For heavy milling the quill is locked by two sleeves that pinch it from the side. Your part draws them together when the operator swings a lever through up to 70 degrees. All distances run along its axis from the quill's middle. The rear sleeve can't turn; it lies from 45 to 3 mm behind the middle and is tapped M16 throughout. The front sleeve reaches from 3 to 198 mm in front and has a 16.5 mm bore. On its end rests the lever's hub, which has a 12 mm bore, 22 mm deep, and a 4 mm cross hole 12 mm from that end. Behind the rear sleeve the housing has a 17 mm hole that ends at 52 mm. The lever gives 18 N m, so the pull reaches 18 / (0.2 x 0.016) = 5.6 kN. Quantity: 150 a year.

This is a long pull rod with a thread at one end and a lever at the other. It is 266 mm long and is turned from 16 mm bar, which is already the right size for both the M16 thread and the shank in the 16.5 mm bore. Only the ends need cutting.

The thread starts 48 mm behind the quill's middle and runs to 2 mm in front. It fills the rear sleeve's whole length, and still ends 4 mm short of the bottom of the housing's hole.

At 198 mm the rod steps down to 11.96 mm, and 20 mm of that enter the hub. A 4 mm pin through both passes on the lever's torque. It also holds the 5.6 kN, since the pull draws the rod away from the hub.

The pin's hole is the weakest section: 5.6 kN / 65 mm2 = 86 N/mm2 of tension. C45 takes this without heat treatment.

The model, in FreeCAD:

```python
"""Quill lock screw."""

import FreeCAD as App
import Part
from FreeCAD import Vector

PY = Vector(0, 1, 0)
RUN = 0.04
BREAST_X = 704
THROAT = 510

HUB_PIN = 12
LOCK_HUB = BREAST_X + 4 - THROAT

start, end = -48, LOCK_HUB + 20
shank = Part.makeCylinder(16 / 2, LOCK_HUB - start, Vector(0, 0, start))
spigot = Part.makeCylinder((12 - RUN) / 2, end - LOCK_HUB, Vector(0, 0, LOCK_HUB))
screw = shank.fuse(spigot)

# a shaft with both ends chamfered
ends = [e for e in screw.Edges
        if min(abs(e.CenterOfMass.z - start), abs(e.CenterOfMass.z - end)) < 0.001]
screw = screw.makeChamfer(1, ends)

screw = screw.cut(Part.makeCylinder(4 / 2, 12, Vector(0, -6, LOCK_HUB + HUB_PIN), PY))

result = screw
Part.show(result)
```
